Four small brackets hold the drone's canopy to its deck; all are alike, so we need 240 a year. Take as datum the line where the canopy's inner face meets the deck.

From there the canopy's wall, 2.15 mm thick, leans inward by 15°. An M3 screw comes through it from outside, square to the wall, and meets the inner face 13 mm above the deck. Nobody can reach inside once the canopy is on. The deck has an M3 thread 15 mm inward of the datum, and its screw is driven from straight above before the canopy goes on. The canopy weighs about half a kilogram and stands in gusts and rotor wash. Some rain gets in.

With the inside out of reach, the bracket itself must hold the canopy screw's thread. That sets the sheet: 3 mm gives an M3 thread six turns. The bracket is laser-cut from 5052-H32, which bends well, and the thread is tapped after bending so that the bend cannot distort it.

The upright leans with the wall, so the included angle is 75°, and the canopy lies flat against it. The inside radius is 3 mm, equal to the sheet. The strip is 14 mm wide and about 22 mm high, which leaves metal all round the thread.

The foot runs 22 mm inward, with a 3.4 mm hole at 15 mm. There the screw's head lies clear of the bend, and a driver passes the top of the leaning upright.

CAD program (OpenSCAD, mm):

```openscad
// Canopy angle.

$fn = 96;

BRACKET_T = 3;
BRACKET_R = 3;
CLEAR = 3.4;  // M3 clearance hole, ISO 273 medium
CANOPY_WALL = 2.15;
CHEEK_LEAN = 15;
CANOPY_SCREW_UP = 14;
ANGLE_W = 14;
ANGLE_FOOT = 22;
ANGLE_H = 21;
ANGLE_HOLE = 15;
eps = 0.01;

// The corners lie on the middle of the strip.
ANGLE_HEEL = [-BRACKET_T / 2 / tan(45 - CHEEK_LEAN / 2), BRACKET_T / 2];
ANGLE_TOP = ANGLE_HEEL + ANGLE_H * [-sin(CHEEK_LEAN), cos(CHEEK_LEAN)];

function arc(centre, radius, from, to, steps = 28) =
    [for (i = [0:steps])
        let (a = from + (to - from) * i / steps)
        centre + radius * [cos(a), sin(a)]];

// The edge of the bent strip: foot along -x, leg leaning back over it.
module bent_section() {
    outer_r = BRACKET_R + BRACKET_T;
    bend = [-outer_r / tan(45 - CHEEK_LEAN / 2), outer_r];
    half = BRACKET_T / 2 * [cos(CHEEK_LEAN), sin(CHEEK_LEAN)];
    polygon(concat(
        [[-ANGLE_FOOT, 0]],
        arc(bend, outer_r, -90, CHEEK_LEAN),
        [ANGLE_TOP + half, ANGLE_TOP - half],
        arc(bend, BRACKET_R, CHEEK_LEAN, -90),
        [[-ANGLE_FOOT, BRACKET_T]]
    ));
}

difference() {
    rotate([90, 0, 90])
        linear_extrude(ANGLE_W, center = true)
            bent_section();

    translate([0, -ANGLE_HOLE, 0])
        cylinder(d = CLEAR, h = 2 * BRACKET_T + 2 * eps, center = true);

    // M3, square to the leaning leg
    translate([0, CANOPY_WALL / cos(CHEEK_LEAN), 0])
        rotate([0, 0, 180])
            rotate([90 - CHEEK_LEAN, 0, 0])
                translate([0, CANOPY_SCREW_UP, -CANOPY_WALL])
                    cylinder(d = 3, h = 3 * BRACKET_T, center = true);
}
```
